Forty times a year a field robot's steering column needs the body that holds its kingpin's two 30210 bearings (50 × 90 × 21.75 mm), mounted back to back, and bolts to the underside of an 8 mm steel plate. With that underside as zero and up as positive, the backs of the cones lie at −6 and +136 mm, a 60 × 90 × 8 mm shaft seal sits below them, and the reducer's housing, 102 mm outside, meets the part at +191 mm with an 89.9 mm spigot 25 mm long that has an O-ring 5 mm and four radial M6 threads 17 mm below the joint. The plate has a 103.5 mm hole, through which the assembled column is pushed from below, and six M8 threads on a 122 mm circle; the wheel bends the column with 770 N m at the plate, in rain and mud.

The bores must be in line and the outside must pass a 103.5 mm hole. That makes it a turned part: 6061-T6 thick tube, turned to 102 mm outside above the flange.

- **Bearing seats:** 89.95 mm, a light press for the cups in aluminium. An 80 mm waist between them forms both shoulders, 98.5 mm apart. The lower seat runs on to hold the seal, and the upper one takes the reducer's spigot, so one diameter serves four parts.
- **Strength:** at the lower bearing seat, level with the plate, 770 N m gives only 19 MPa (41 cm³). The wall follows from the bearings and not from the stress.
- **Joint to the reducer:** the wall is 6 mm there. Four countersunk holes sink the M6 heads below the surface, because the column has to slide through the plate. The holes lie below the spigot's O-ring, so the screws are set in sealant to keep water from the bearings.
- **Flange:** 138 mm across and 17 mm thick, with six 9 mm holes. An M8 × 25 then uses the plate's full 8 mm of thread.

The part in OpenSCAD (millimetres):

```openscad
/* Kingpin housing. The solid's z = 0 is the flange's underside, 17 mm below the underside of the plate; the heights among the constants are above the ground. */

$fn = 192;

CUP_FIT = 0.05;
COLUMN_D = 102;
COLUMN_LOW = 937;
COLUMN_SEAM = 1145;
COLUMN_FLANGE = 138;
COLUMN_FLANGE_T = 17;
COLUMN_PCD = 122;
KING_CONES = [948, 1090];
KING_BEARING = [50, 90, 21.75, 20, 17];
SPIGOT_H = 25;
SEAT_T = 16;
LOWER_PLATE_Z = COLUMN_LOW + COLUMN_FLANGE_T;
SEAT_Z = COLUMN_SEAM - SPIGOT_H;
CLEAR = [[3, 3.4], [4, 4.5], [5, 5.5], [6, 6.6], [8, 9], [12, 13.5]];
EPS = 0.01;

// Places on a bolt circle.
module ring(pcd, count, z = 0, start = 0) {
    for (k = [0 : count - 1])
        rotate([0, 0, start + 360 * k / count])
            translate([pcd / 2, 0, z])
                children();
}

// A plain hole, down from the origin.
module bore(d, depth) {
    translate([0, 0, -depth - EPS])
        cylinder(d = d, h = depth + 2 * EPS);
}

// A hole for an ISO 10642 screw, whose head lies extra under the face.
module sink(d, depth, extra = 0) {
    head = 1.12 * d + extra;
    bore(lookup(d, CLEAR), depth);
    translate([0, 0, extra - head])
        cylinder(r1 = 0, r2 = head + EPS, h = head + EPS);
}

function xy(p) = [p[0], p[1]];
function toward(a, b, length) = a + (b - a) * length / norm(b - a);

// The (radius, z) points of a turned profile; a corner's third number is its chamfer.
function chamfered(profile) = let (n = len(profile)) [
    for (k = [0 : n - 1])
        let (corner = profile[k], here = xy(corner))
            each len(corner) > 2
                ? [for (b = [k + n - 1, k + 1]) toward(here, xy(profile[b % n]), corner[2])]
                : [here]
];

module turn(profile) {
    rotate_extrude()
        polygon(chamfered(profile));
}

// The inside of a housing for two taper roller bearings back to back, from its high end down.
function housing_bore(bearing, cones, low, high, waist) =
    let (
        seat = (bearing[1] - CUP_FIT) / 2,
        upper = cones[1] - bearing[2],
        lower = cones[0] + bearing[2]
    )
    [[seat, high, 1], [seat, upper], [waist / 2, upper], [waist / 2, lower], [seat, lower], [seat, low, 1]];

KING_HOUSING = concat(
    [
        [COLUMN_FLANGE / 2, COLUMN_LOW, 1],
        [COLUMN_FLANGE / 2, LOWER_PLATE_Z, 0.5],
        [COLUMN_D / 2, LOWER_PLATE_Z],
        [COLUMN_D / 2, COLUMN_SEAM, 1.5]
    ],
    housing_bore(KING_BEARING, KING_CONES, COLUMN_LOW, COLUMN_SEAM, 80)
);

translate([0, 0, -COLUMN_LOW])
    difference() {
        turn(KING_HOUSING);

        // Column screws
        ring(COLUMN_PCD, 6, LOWER_PLATE_Z)
            bore(lookup(8, CLEAR), COLUMN_FLANGE_T);

        // Seam screws
        ring(COLUMN_D - 1, 4, SEAT_Z + SEAT_T / 2)
            rotate([0, 90, 0])
                sink(6, 8, 0.5);
    }
```
